A dark, soft lining is wanted on the front of a sheet-metal bulkhead in a 37 °C analyser chamber, to cover metal that would reflect the chamber's lamps and feel cold to the moist air. Measured from the bulkhead's lower left corner, a moving beam passes only 2 mm in front of the sheet from 48 mm upwards, and from 370 mm rightwards its slider hangs down to 34 mm and comes within 1 mm. The lining must stay clear of both, hold on a vertical painted face, and be supplied for 200 machines a year.

Nothing useful fits behind the beam, because 2 mm is less than a practical lining. So the pad covers only the strip below it. It is 3 mm self-adhesive foam, laser-cut from sheet, which needs no tool at this volume and no screws through the bulkhead.

The pad is 328 × 45 mm. Its lower edge starts 1 mm above the sheet's edge, so that no foam hangs over and gets peeled off. Its upper edge ends at 46 mm, 2 mm under the beam. On the right it stops at 353 mm, 17 mm before the slider. On the left the first 25 mm stay bare. The corners are rounded by 1 mm.

It is stuck on at the bench, before the bulkhead goes into the machine.

The part in CadQuery (millimetres):

```python
"""Bulkhead foam, drawn lying flat: x runs right and y up the bulkhead, whose lower left corner is at (-193, 262); z runs forward from its front face."""

import cadquery as cq

upper_bulkhead_z = (262, 410)
foam_t = 3
rail_z = 322
beam_z = (-12, 66)


def foam_pad(w, h, t):
    return (
        cq.Workplane("XY")
        .center(sum(w) / 2, sum(h) / 2)
        .rect(w[1] - w[0], h[1] - h[0])
        .extrude(t)
        .edges("|Z")
        .fillet(1)
    )


def make_bulkhead_foam():
    return foam_pad((-168, 160), (upper_bulkhead_z[0] + 1, rail_z + beam_z[0] - 2), foam_t)


result = make_bulkhead_foam()
```
